A knob on the hoist's lever tips a pawl inside it, to choose up, neutral or down. This part joins the two and is the pawl's pivot.

Heights count from the inner face of the lower lever shell, where the shaft passes through an 8.2 mm hole in 1.5 mm sheet. The upper shell's inner face is at 17.0, again with an 8.2 mm hole in 1.5 mm sheet. Between them sits the pawl, its hub 13 mm outside and 16.2 mm long. The knob's underside is at 19.5; it has an 8 mm socket 11 mm deep, and a 3 mm cross pin at 25.0.

The shaft must not fall out when the knob is off. It swings 50 degrees each way with up to 0.4 Nm. A hard pull on the lever puts 2 kN on the pawl, square to the shaft, at a height of 5 mm. Quantity: 20,000 a year.

Pawl and shaft must turn together, and the shaft must stay between the shells. One hexagon does both. It is 8 mm across flats and as long as the pawl's hub, so its corners measure 9.2 mm and cannot pass the 8.2 mm holes. No clip or shoulder ring is needed.

Above and below, the shaft is round, 8 mm, and turns in the sheet. The lower hole is nearer the force and takes about 1.4 of the 2 kN, which gives 1,400 / 50 = 28 MPa of shear in that round end. Plain cold-heading steel C10C is ample.

The upper end reaches 10 mm into the knob and has a 3 mm cross hole for its pin. The total length is 32.5 mm, with both ends chamfered for assembly.

It is cold headed, the hexagon formed in the same run, then cross drilled and zinc plated.

The part in CadQuery (millimetres):

```python
"""Selector shaft. z = 0 is the lower end of the hexagon, 0.2 mm above the inner face of the lower shell."""

import math

import cadquery as cq

SHEET = 1.52  # covers and lever halves
PLAY = 0.2  # of a pin in a punched hole, or between faces
LEVER_H = 18
POST_L = 16
SELECTOR_BOSS = (8, 4)
INNER_BOSS = (8, 1.5)
INNER_Z = LEVER_H - SHEET - POST_L
INNER_FLOOR = INNER_Z + SHEET
SELECTOR_D = 8
SELECTOR_HEX = 8
SELECTOR_PIN_D = 3
KNOB_Z = 23
KNOB_PIN_Z = 5.5
CHANGE_PAWL_Z = INNER_FLOOR + INNER_BOSS[1] + PLAY
CHANGE_PAWL_H = LEVER_H + SELECTOR_BOSS[1] - SHEET - 3 * PLAY - CHANGE_PAWL_Z
SELECTOR_FOOT, SELECTOR_TOP = INNER_Z - CHANGE_PAWL_Z, KNOB_Z + 10 - CHANGE_PAWL_Z
SELECTOR_PIN_Z = KNOB_Z + KNOB_PIN_Z - CHANGE_PAWL_Z

shaft = (
    cq.Workplane("XY", origin=(0, 0, SELECTOR_FOOT))
    .circle(SELECTOR_D / 2 - 0.01)
    .extrude(SELECTOR_TOP - SELECTOR_FOOT)
    .edges("%CIRCLE")
    .chamfer(0.4)
)
hexagon = (
    cq.Workplane("XY")
    .polygon(6, SELECTOR_HEX / math.cos(math.pi / 6))
    .extrude(CHANGE_PAWL_H)
)
pin_hole = (
    cq.Workplane("YZ", origin=(-SELECTOR_D, 0, SELECTOR_PIN_Z))
    .circle(SELECTOR_PIN_D / 2)
    .extrude(2 * SELECTOR_D)
)

result = shaft.union(hexagon).cut(pin_hole)
```
